A powered thumb has two worm drives, one to bend it and one to swing it, and both should use the same worm: 800 a year. Take x=0 at the middle of the mesh, with x toward the motor. The wheels are hardened steel, module 0.7, with 36 and 24 teeth, hobbed straight through, and their pitch circles pass 4.1 mm from the worm's axis. The bore round the worm is 10.2 mm. A 4 x 9 x 4 thrust bearing sits from x=5.8 to 9.8, and the motor mount's 4 mm plain bearing from there to 12.4. The tail runs in a blind 3 mm bore from x=-4.5 to -6.8, in a threaded adjuster that is screwed in until it touches and then backed off 30 degrees. The motor's 2.5 mm shaft, with a flat 0.85 mm from its axis, reaches in from x=13.2 to 9.4. Thrust reaches 375 N when someone pushes on the thumb. The thumb must stay where it is with the motor off.

Holding without power asks for a small lead angle. One start on an 8.2 mm pitch diameter gives atan(0.7 / 8.2) = 4.9 degrees, below the 5.7 degrees at which greased steel with a friction of 0.1 begins to slip back.

Straight-hobbed wheels touch the worm at a point, so the flanks must be hard. The worm is turned and threaded in soft 420 and then hardened. After that the journals are ground and the flanks polished. The thread is 8.4 mm long and 9.6 mm across, which clears the bore by 0.3 mm all round.

A 6 mm neck presses on the thrust bearing. The nose runs on through it at 3.97 mm and has a D-shaped socket for the motor's shaft. That leaves a wall of 0.7 mm, but a separate coupling would not fit between bearing and motor. The tail is 2.97 mm across.

The part in build123d (millimetres):

```python
"""Worm."""

import math
from build123d import *

SHAFT_D = 2.5
SHAFT_FLAT = 0.85
SHAFT_OUT = 3.8
F4_9M = (4, 9, 4)
LEAD_IN = 0.3
RUNNING = 0.03
WORM_MODULE, WORM_D, WORM_BACKLASH = 0.7, 8.2, 0.04
WORM_HALF, WORM_SEAT, WORM_NECK, WORM_TAIL = 4.2, 5.8, 6, (3, 6.8)  # thread's end and bearing's seat, from the worm's middle; the neck's diameter; the tail's diameter and end
MOUNT_WALL = 2.6
THREAD_OVER = 0.8
MOUNT_X = WORM_SEAT + F4_9M[2]
WORM_NOSE = MOUNT_X + MOUNT_WALL + THREAD_OVER


def polygon(*points):
    return Face(Wire.make_polygon([Vector(*p) for p in points]))


def flatted(d, low, high):
    """A circle cut off at x = low and x = high: a D or double D."""
    return (Face(Wire.make_circle(d / 2)) & polygon((low, -d), (high, -d), (high, d), (low, d))).faces()[0]


def worm_profile():
    """The tail runs in the adjuster and the nose in the motor mount; the neck bears on the thrust bearing."""
    nose, tail, tip, end = (F4_9M[0] - RUNNING) / 2, (WORM_TAIL[0] - RUNNING) / 2, WORM_D / 2 + WORM_MODULE, WORM_NOSE - 0.3
    return [(end, 0), (end, nose - LEAD_IN), (end - LEAD_IN, nose), (WORM_SEAT, nose), (WORM_SEAT, WORM_NECK / 2), (WORM_HALF, WORM_NECK / 2), (WORM_HALF, tip),
            (-WORM_HALF, tip), (-WORM_HALF, tail), (LEAD_IN - WORM_TAIL[1], tail), (-WORM_TAIL[1], tail - LEAD_IN), (-WORM_TAIL[1], 0)]


def worm_gap(radius):
    """Half the width of the worm's groove."""
    return math.pi * WORM_MODULE / 4 + WORM_BACKLASH / 2 + (radius - WORM_D / 2) * math.tan(math.radians(20))


def worm_socket():
    return flatted(SHAFT_D + 0.04, -SHAFT_D, SHAFT_FLAT + 0.02)


BACKWARD = Rot(0, -90, 0)

lead, root, over = math.pi * WORM_MODULE, WORM_D / 2 - 1.25 * WORM_MODULE, WORM_D / 2 + WORM_MODULE + 0.1
groove = Plane.XZ * polygon((root, -worm_gap(root)), (over, -worm_gap(over)), (over, worm_gap(over)), (root, worm_gap(root)))
turn = Solid.sweep(groove, Edge.make_helix(lead, lead, WORM_D / 2), is_frenet=True)
with BuildPart() as piece:
    revolve(polygon(*worm_profile()), Axis.X)
    for k in range(-3, 3):
        add(Pos(k * lead, 0, 0) * BACKWARD * Pos(0, 0, -lead) * turn, mode=Mode.SUBTRACT)
    extrude(Pos(WORM_NOSE, 0, 0) * BACKWARD * worm_socket(), SHAFT_OUT + 0.3, mode=Mode.SUBTRACT)
    with Locations(Pos(WORM_NOSE - SHAFT_OUT - 0.3, 0, (SHAFT_FLAT - SHAFT_D / 2) / 2) * BACKWARD):  # point of the pilot drill
        Cone((SHAFT_D / 2 + SHAFT_FLAT) / 2, 0, 0.6, align=(Align.CENTER, Align.CENTER, Align.MIN), mode=Mode.SUBTRACT)

result = piece.part
```
